Rain cover for a drone's hub, lifted off at each battery change.

Datum: the hub floor's top is z = 0, on the aircraft's axis; the nose is toward −y.
- Floor: x to ±144, y from −208 to 158 mm. M3 thumb screws come up through it at (±134, −85) and (±62, 151).
- Six 25 mm arm tubes leave every 60 degrees from +x, their axes at z = 15.5 mm.
- Inside: two packs at |x| 45 to 111, y −104 to 46, top z = 90 mm; winch to z = 96 near y = 65.
- Through the roof: a 76 mm canister on the axis and 9 mm aerials at (24, −54) and (36, −39).
- Also through the canister's hole: three legs of parachute webbing, 10 × 1.2 mm, at 41 mm radius and 55, 125 and 270 degrees from +x. Their eyes are at 48 mm radius, z = 49 mm; drawn out, the 900 mm legs meet on the axis.
- The cover must also pass a latch on its shelf (x −58.5 to −38, y −30 to 14) and a hinge (x to 50.5, y −18 to 14), both in axes turned 20 degrees anticlockwise.
- Roof's inside 1.8 mm above a shelf at z = 104 mm, to squeeze a foam seal.
- Propeller tips pass at 309 mm radius.
- A 31 mm satellite receiver stands on a mast at (140, −182), its top at z = 118 mm; the cover lifts past it.
- 24 a year.

It has to come straight up over everything on the canister, so every opening is sized for the widest thing that passes, not for what sits in it. The canister gets an 85 mm hole, 4.5 mm clear all round, with a rounded window on each side for latch and hinge. The aerials get 11 mm holes. The foam closes what is left.

A plain round hole would clear the parachute's webbing as stowed, by 0.6 mm, but not as drawn out. The legs then cross the roof at 48 × (1 − 57/900) = 45 mm radius, and the round hole ends at 42.5 mm, so its square edge would bend the loaded webbing. The hole therefore has a recess at each leg, 14 mm wide and out to 48 mm radius. That leaves 2 mm on each side of the webbing and 48 − 45 − 0.6 = 2.4 mm outside it. The recess's edges are rounded to 0.5 mm, for a leg that is pulled askew and touches them. The foam's designer is asked to widen the foam so that it laps each recess by 8 mm, out to 56 mm radius.

Arm notches are 31 mm wide and open at the bottom, 3 mm clear on each side of the tubes.

The shell is 304 mm wide, 378 mm long and 102 mm high, with 1.2 mm walls. Its flat facets lean in from the widest line, 30 mm above the floor, and follow the packs and winch up to the roof.

Four 9 mm bosses stand on the floor and take threaded inserts for the thumb screws. Webs 3 mm thick tie them to the thin wall.

At 24 a year sintered PA12 needs no mould, and bosses and webs come with the shell. It is painted.

CAD program (build123d, mm):

```python
"""Cover. z = 0 at the shell's lower edge, 5 mm above the hub floor's top, which the bosses reach down to.
The heights in COVER_CORNERS, COVER_TOP and the constants in _Z count from the ground, 316 mm below the floor's top.
It lifts off over the canister, latch, hinge and aerials."""

import functools
import math
from build123d import *

INSERT_D = 4
PLATE_T = 2
LOWER_Z = 314
FLOOR_Z = LOWER_Z + PLATE_T
CLAMP_H = 15
CLAMP_GAP = 0.5  # each half of an arm's clamp stops this short of the tube's axis, so that the bolts squeeze
CLAMP_RADII = (72, 118)
ARM_Z = FLOOR_Z + CLAMP_H + CLAMP_GAP
ARM_ANGLES = (0, 60, 120, 180, 240, 300)
COVER_Z, COVER_TOP, COVER_WALL = 321, 423, 1.2
COVER_CORNERS = [(0, -210, COVER_Z), (88, -184, COVER_Z), (116, -162, COVER_Z), (146, -106, COVER_Z), (146, 56, COVER_Z), (117, 160, COVER_Z),
                 (122, -168, 346), (152, -110, 346), (152, 58, 346), (123, 168, 346), (57, -199, 366),
                 (138, -88, 415), (138, 72, 408), (103, 152, 398), (52, -140, 417),
                 (48, -104, COVER_TOP), (92, -70, COVER_TOP), (88, 44, COVER_TOP), (52, 96, COVER_TOP)]
COVER_SCREWS = [(s * x, y) for x, y in ((134, -85), (62, 151)) for s in (-1, 1)]
THUMB_SCREW = (12, 2.5, 10)  # head, its height, length
ROOF_GAP = 4.5
COVER_BOSS, COVER_BOSS_H, ARM_NOTCH = 9, 12, 31
WHIP_AT = (24, -54)
STUB_AT = (36, -39)
AERIAL_ROOM = 11
EYE_ANGLES = (55, 125, 270)  # the legs of the parachute's webbing
WEBBING_ROOM, WEBBING_EDGE = (48, 14), 0.5  # recess for each leg as drawn out: the radius it reaches and its width; rounding of its edges
CAN_D = 76
CAN_TURN = 20  # latch and hinge, from the x axis
HINGE_X = 44.5
LATCH_X = -50
SADDLE_HALF = 14
MAST_R = 228
MINI_W = 13
MINI_EARS = 42
MINI_MID = -8
Z = (0, 0, 1)


def polar(radius, angle, side=0):
    """The point at a radius and angle, and to one side of that ray."""
    c, s = math.cos(math.radians(angle)), math.sin(math.radians(angle))
    return radius * c - side * s, radius * s + side * c


def boss(at, way, d, length, mode=Mode.ADD):
    """A round feature that starts at a point."""
    with Locations(Plane(at, z_dir=way)):
        Cylinder(d / 2, length, align=(Align.CENTER, Align.CENTER, Align.MIN), mode=mode)


def bore(at, way, d, depth):
    boss(at, way, d, depth, Mode.SUBTRACT)


def pad(xs, ys, zs, mode=Mode.ADD):
    """A square feature between two x, two y and two z."""
    with Locations((sum(xs) / 2, sum(ys) / 2, sum(zs) / 2)):
        Box(abs(xs[1] - xs[0]), abs(ys[1] - ys[0]), abs(zs[1] - zs[0]), mode=mode)


def about(half, middle=0):
    return middle - half, middle + half


@functools.cache
def cover_skin(wall=0):
    """The cover's faceted body, or with a wall the room inside it, which is open below."""
    with BuildPart() as skin:
        ConvexPolyhedron([(s * x, y, z - COVER_Z) for x, y, z in COVER_CORNERS for s in ((-1, 1) if x else (1,))])
        for facet in skin.faces() if wall else []:
            if facet.normal_at().Z > -0.99:
                split(bisect_by=Plane(facet).offset(-wall), keep=Keep.BOTTOM)
    return skin.part


def roof_windows():
    """What the latch and the hinge pass through, before their turn by CAN_TURN: two x and two y each."""
    return [((LATCH_X - MINI_W / 2 - 4, -CAN_D / 4), about(MINI_EARS / 2 + 3, MINI_MID)), ((CAN_D / 4, HINGE_X + 8), (-SADDLE_HALF - 6, SADDLE_HALF + 2))]


def roof_opening(grow=0):
    with BuildSketch(mode=Mode.PRIVATE) as opening:
        Circle(CAN_D / 2 + ROOF_GAP + grow)
        for xs, ys in roof_windows():
            with Locations(polar(sum(xs) / 2, CAN_TURN, sum(ys) / 2)):
                RectangleRounded(xs[1] - xs[0] + 2 * grow, ys[1] - ys[0] + 2 * grow, 3 + grow, CAN_TURN)
        with Locations(WHIP_AT, STUB_AT):
            Circle(AERIAL_ROOM / 2 + grow)
        reach, width = WEBBING_ROOM
        for angle in EYE_ANGLES:
            with Locations(polar(reach / 2, angle)):
                RectangleRounded(reach + 2 * grow, width + 2 * grow, 3 + grow, angle)
    return opening.sketch


top, feet = COVER_TOP - COVER_Z, FLOOR_Z - COVER_Z
with BuildPart() as webs:  # tie the screw bosses to the wall
    for x, y in COVER_SCREWS:
        way = (math.copysign(20, x), 0) if abs(x) > abs(y) else (0, math.copysign(20, y))
        pad((x + min(way[0], -1.5), x + max(way[0], 1.5)), (y + min(way[1], -1.5), y + max(way[1], 1.5)), (0, COVER_BOSS_H + feet))
    add(cover_skin(COVER_WALL / 2), mode=Mode.INTERSECT)
with BuildPart() as cover:
    add(cover_skin())
    add(cover_skin(COVER_WALL), mode=Mode.SUBTRACT)
    add(webs.part)
    for x, y in COVER_SCREWS:
        boss((x, y, feet), Z, COVER_BOSS, COVER_BOSS_H)
        bore((x, y, feet), Z, INSERT_D, THUMB_SCREW[2] - 1)
    for angle in ARM_ANGLES:
        with BuildSketch(Plane((*polar(CLAMP_RADII[1], angle), 0), x_dir=(*polar(1, angle + 90), 0), z_dir=(*polar(1, angle), 0))):
            SlotCenterToCenter(2 * (ARM_Z + 1 - COVER_Z), ARM_NOTCH, rotation=90)
        extrude(amount=MAST_R - CLAMP_RADII[1], mode=Mode.SUBTRACT)
    extrude(Pos(0, 0, top) * roof_opening(), amount=-3 * COVER_WALL, mode=Mode.SUBTRACT)
    rims = [(*polar(WEBBING_ROOM[0], angle), z) for angle in EYE_ANGLES for z in (top, top - COVER_WALL)]
    fillet([cover.edges().sort_by_distance(spot)[0] for spot in rims], WEBBING_EDGE)  # it runs on round each recess

result = cover.part
```
